Keep mud from a driven front wheel off the operator, who walks behind an outdoor glass lifter. The tyre is 410 mm in diameter; measured outward from the face of a 4 mm mounting flange, it runs from 15 to 179 mm, and nothing may stand out beyond it, while the flange offers an arc centred on the axle, from 238 to 283 mm radius and from 44° to 76° above the rearward horizontal. A box stands 245 mm behind the axle line, stones must be able to pass between tyre and guard, and 600 guards are needed a year, for both sides of the machine.

The guard follows the wheel where mud is thrown back. From straight above the axle it curves down through 48° at 250 mm inside radius, which leaves 45 mm over the tyre for stones. A straight 38 mm lip continues behind the curve and ends about 30 mm short of the box. Ahead of the axle the sheet runs level for 110 mm.

It is 164 mm wide from the flange's face, so its edge stays 15 mm inside the tyre's outer face and the tyre meets a door frame first. The curve crosses the flange's arc, and its edge is welded there.

I use 2.5 mm S235 sheet, laser cut and rolled to one radius. All four corners are rounded to 30 mm, so there are no sharp points at shin height and the same piece fits left and right.

The part in CadQuery (millimetres):

```python
"""Mudguard. The axle lies on the x axis, y points to the rear and z up; x = 0 is the middle of the guard's width, 82 mm from the flange's face."""

import math
import cadquery as cq

GUARD_R, GUARD_T, GUARD_W, GUARD_NOSE, GUARD_END = 250, 2.5, 164, 110, 42


def sin(degrees):
    return math.sin(math.radians(degrees))


def cos(degrees):
    return math.cos(math.radians(degrees))


def polar(radius, degrees, centre=(0, 0)):
    return centre[0] + radius * cos(degrees), centre[1] + radius * sin(degrees)


outer = GUARD_R + GUARD_T
middle = (90 + GUARD_END) / 2

guard = (
    cq.Workplane("YZ")
    .moveTo(-GUARD_NOSE, GUARD_R)
    .lineTo(0, GUARD_R)
    .threePointArc(polar(GUARD_R, middle), polar(GUARD_R, GUARD_END))
    .lineTo(*polar(38, GUARD_END - 90, polar(GUARD_R, GUARD_END)))
    .lineTo(*polar(38, GUARD_END - 90, polar(outer, GUARD_END)))
    .lineTo(*polar(outer, GUARD_END))
    .threePointArc(polar(outer, middle), (0, outer))
    .lineTo(-GUARD_NOSE, outer)
    .close()
    .extrude(GUARD_W / 2, both=True)
)

# the four corners of the sheet, at the nose and at the rear end
guard = guard.faces("<Y or <Z").edges("not |X").fillet(30)

result = guard
```
